- Insulates the mains side of a circuit board from the earthed steel tray round it.
- Datum, mm: x from the tray's left side, y from the front, z up from the underside.
- Tray: floor top z 0.8; left wall's inner face x 0.8; right lip's inner face x 66.4.
- Board: x 3 to 65, y 32 to 184, underside z 4.8. Soldered leads reach down to z 3.6, and parts stand up to z 36.4. Mains parts end at about y 160, and beside the left wall at y 148.5.
- Standoffs, 4.2 across: x 7.5 and 60.5, at y 58.5 and 179.
- Six 1 mm low-voltage leads run along the left wall and must stay outside the insulation. They end in plugs on the board at y 153.5 and 163.
- Screw collars stand inwards on the left at y 34.5, z 11 and 19, and at y 40 and 176, z 33.3, and on the right at y 25 and 176, z 10.5.
- A moving spring leaf works along the right wall above z 21.8.
- Steel cover: its left skirt hangs inside the tray's wall, x 0.8 to 1.6, down to z 29. The film under its top is at z 38.1.
- It must not feed a flame. 200,000 a year.

Only 2.8 of air lies between the soldered leads and the earthed floor, so solid insulation goes between them. One sheet of 0.4 polycarbonate film, V0, covers floor and both sides without a seam. It is cut on a steel-rule die and its walls are folded hot.

The neighbours set the walls. The left one stands at x 2.1, which leaves a 1.3 duct for the 1 mm leads against the steel. They must lie below z 29, as the cover's skirt leaves only 0.5 above that. The wall rises to z 37.5, above the tallest part and 0.6 under the cover's film. It runs from y 44 to 150, clear of the collars, past the last mains part beside it and short of the leads' plugs. The right one stops at z 21, just under the spring leaf, so the leaf cannot rub on it.

The floor runs from y 31.5 to 168. It covers the mains parts and ends before the rear standoffs, so only the front two need holes. These are 4.8, which gives 0.3 all round.

The part in FreeCAD (millimetres):

```python
"""Liner. One folded sheet of insulation round the board"""

import math

import FreeCAD as App
import Part
from FreeCAD import Vector

T = 0.8
MOUNTS = [(x, y) for y in (58.5, 179) for x in (7.5, 60.5)]
STANDOFF_D = 4.2
LINER, LINER_R, LINER_X, LINER_Y = 0.4, 0.6, (2.1, 65.9), (31.5, 168)
SHIELD_Y, LINER_TOPS = (44, 150), (37.5, 21)  # the left wall keeps the low-voltage leads from the mains side

left, right = LINER_X
left_top, right_top = LINER_TOPS
fold = LINER_R + LINER


def folded_sheet(wall, end, top, y_range):
    """Floor from x = end to a bend, then a wall with its outside at x = wall."""
    y0, y1 = y_range
    side = 1 if wall > end else -1
    x, z = wall - side * fold, T + fold  # centre of the bend
    inside = wall - side * LINER

    def bend(r):
        d = r * math.sqrt(0.5)
        return Part.Arc(
            Vector(x, y0, z - r),
            Vector(x + side * d, y0, z - d),
            Vector(x + side * r, y0, z),
        ).toShape()

    upright = Part.makePolygon([
        Vector(wall, y0, z),
        Vector(wall, y0, top),
        Vector(inside, y0, top),
        Vector(inside, y0, z),
    ])
    floor = Part.makePolygon([
        Vector(x, y0, T + LINER),
        Vector(end, y0, T + LINER),
        Vector(end, y0, T),
        Vector(x, y0, T),
    ])
    profile = Part.Wire([bend(fold), upright, bend(LINER_R), floor])
    sheet = Part.Face(profile).extrude(Vector(0, y1 - y0, 0))

    # Round the two top corners of the wall
    corners = [
        e for e in sheet.Edges
        if e.BoundBox.ZMin > top - 0.01 and e.BoundBox.YLength < 0.01
    ]
    return sheet.makeFillet(2, corners)


# Floor, right bend and right wall
liner = folded_sheet(right, left + fold, right_top, LINER_Y)

# Left wall and its bend, lapping into the floor
shield = folded_sheet(left, left + 2 * fold, left_top, SHIELD_Y)

standoffs = [
    Part.makeCylinder(STANDOFF_D / 2 + 0.3, T + fold, Vector(x, y, 0))
    for x, y in MOUNTS[:2]
]

result = liner.fuse(shield).cut(standoffs).removeSplitter()
Part.show(result)
```
